This member closes the front of a mobile robot's chassis and holds the front cover. Positions are from its middle.
- Two side rails, 40 mm square, butt against its rear face. Their inner edges are 268.5 mm to each side.
- Posts 40 mm square stand under it at ±150 mm. Props for a lid, also 40 mm square, stand on it at ±150 mm, but 4 mm further back, so they overhang its rear face by 4 mm.
- The cover lies flat on its front face and takes M4 screws at 0 and ±245 mm, 10 mm below mid-height.
- The cover's rounded corners begin 280 mm from the middle; stay inside them.
- Loads: cover about 3 kg, lid with its scanner about 3.5 kg.
- The cover comes off at services, and only the front can be reached then.
- Indoor use, 20 a year.

The loads are small, and each lid prop stands over a post, only 4 mm behind its middle, so the lid's weight goes almost straight down. The neighbours therefore set the section: 40 × 40 mm tube with a 3 mm wall, flush with the side rails. S235 welds well and only has to be sawn and drilled.

A length of 557 mm ends 1.5 mm before the cover's corners begin. It leaves 10 mm behind which each side rail can butt and be welded.

A 3 mm wall gives an M4 screw only about four turns, and nobody can hold a nut inside. So the front wall has three 6.1 mm holes for blind rivet nuts, which are set from outside and can be replaced when worn. A small countersink to 6.9 mm lets their heads lie flush, so the cover sits flat.

The model, in build123d:

```python
"""Chassis cross rail."""

from build123d import *

WIDTH = 620
CORNER = 30
SKIN = 1.5
SKIRT_TOP = 352
CABINET_LOW = 450
DECK = 1000
SKIRT_SCREW_Z, SKIRT_SCREW_X, SKIRT_SCREW_Y = 248, (-245, 0, 245), 413
HATCH_SCREW_Y, HATCH_SCREW_Z, HATCH_MID_Z = 395, (482, 651, 820), 844
DECK_SCREW_X, DECK_SCREW_Y = (-160, 0, 160), (-410, 0, 410)
TUBE, TUBE_WALL, TUBE_R = 40, 3, 4  # square tube: outside, wall, outer corner radius
CROSS_RAIL = WIDTH - 2 * CORNER - 3
FLOOR_Z, FLOOR_T = 108, 6
FLOOR_TOP = FLOOR_Z + FLOOR_T
RING_Z = 258
LID_BEARER_T = 4
LOW_RAIL_Z, HATCH_RAIL_Z, TOP_RAIL_Z = CABINET_LOW + SKIN + TUBE / 2, 855, DECK - SKIN - TUBE / 2
RIVET_NUT = (6.9, 8.7, 4.5, 8.1)
RIVET_HOLE = 6.1
REAR_SCREW_X = (-220, 0, 220)
GEAR_PANEL = (660, 320, 3)
GEAR_POST = 340
GEAR_SCREW_Z = (530, 800)
CONTROLLER_X = -50
CONTROLLER_SCREW_X = 130
COMPUTER, COMPUTER_AT = (180, 140, 60), (60, 585)
EAR = 8
DIN_Z = 745
DIN_SCREW_Y = 270
DOWN = (Align.CENTER, Align.CENTER, Align.MAX)


def drill(d, depth):
    """A hole down from each active location."""
    Cylinder(d / 2, depth, align=DOWN, mode=Mode.SUBTRACT)


def rivet_hole(depth):
    drill(RIVET_HOLE, depth)
    Cone(RIVET_HOLE / 2, RIVET_NUT[0] / 2, (RIVET_NUT[0] - RIVET_HOLE) / 2, align=DOWN, mode=Mode.SUBTRACT)


def facing(at, way, x=None):
    """A place whose z points that way."""
    return Plane(at, x_dir=x, z_dir=way).location


def four(x, y):
    return [(sx * x, sy * y) for sx in (-1, 1) for sy in (-1, 1)]


def on_wall(x, wall, across=0.0):
    """A place on a frame tube that lies along x. wall: "+y", "-y", "+z" or "-z"; across: how far from that wall's middle."""
    way = Vector(0, wall[1] == "y", wall[1] == "z") * int(wall[0] + "1")
    return facing(Vector(x, across * abs(way.Z), across * abs(way.Y)) + way * TUBE / 2, way)


def case_screws(size, at=(0, 0)):
    return [(at[0] + x, at[1] + y) for x, y in four(size[0] / 2 + EAR, size[1] / 2 - 20)]


CORNER_POST = SKIRT_TOP - SKIN - LID_BEARER_T - FLOOR_TOP
RIVET_NUTS = {"Chassis side rail": [on_wall(y, "-y", SKIRT_SCREW_Z - RING_Z) for y in (-SKIRT_SCREW_Y, SKIRT_SCREW_Y)],
              "Chassis cross rail": [on_wall(x, "-y", SKIRT_SCREW_Z - RING_Z) for x in SKIRT_SCREW_X],
              "Corner post": [on_wall(SKIRT_SCREW_Z - FLOOR_TOP - CORNER_POST / 2, "+z")],
              "Low side rail": [on_wall(y, "-y", HATCH_SCREW_Z[0] - LOW_RAIL_Z) for y in (-HATCH_SCREW_Y, HATCH_SCREW_Y)],
              "Top side rail": [on_wall(y, "+z") for y in DECK_SCREW_Y],
              "Top cross rail": [on_wall(x, "+z") for x in DECK_SCREW_X],
              "Low rear rail": [on_wall(x, "-y") for x in REAR_SCREW_X],
              "Top rear rail": [on_wall(x, "-y") for x in REAR_SCREW_X] + [on_wall(x, "+z") for x in DECK_SCREW_X],
              "Cabinet post": [on_wall(z - (TOP_RAIL_Z + LOW_RAIL_Z) / 2, "-y") for z in HATCH_SCREW_Z[1:]],
              "Hatch rail": [on_wall(0, "-y", HATCH_MID_Z - HATCH_RAIL_Z)],
              "Sill": [on_wall(CONTROLLER_X + x, "+z") for x in (-CONTROLLER_SCREW_X, CONTROLLER_SCREW_X)],
              "Panel post": [on_wall(z - LOW_RAIL_Z - (TUBE + GEAR_POST) / 2, "-y") for z in GEAR_SCREW_Z],
              "Switch panel": [Pos(y, z, GEAR_PANEL[2]) for y, z in case_screws(COMPUTER, COMPUTER_AT) + [(-DIN_SCREW_Y, DIN_Z), (DIN_SCREW_Y, DIN_Z)]]}
length = CROSS_RAIL
holes = ()
nuts = RIVET_NUTS["Chassis cross rail"]

with BuildPart() as tube:
    with BuildSketch(Plane.YZ):
        RectangleRounded(TUBE, TUBE, TUBE_R)
        RectangleRounded(TUBE - 2 * TUBE_WALL, TUBE - 2 * TUBE_WALL, TUBE_R - TUBE_WALL, mode=Mode.SUBTRACT)
    extrude(amount=length / 2, both=True)
    for x, wall, d in holes:
        with Locations(on_wall(x, wall)):
            drill(d, TUBE_WALL)
    for place in nuts:
        with Locations(place):
            rivet_hole(TUBE_WALL)

result = tube.part
```
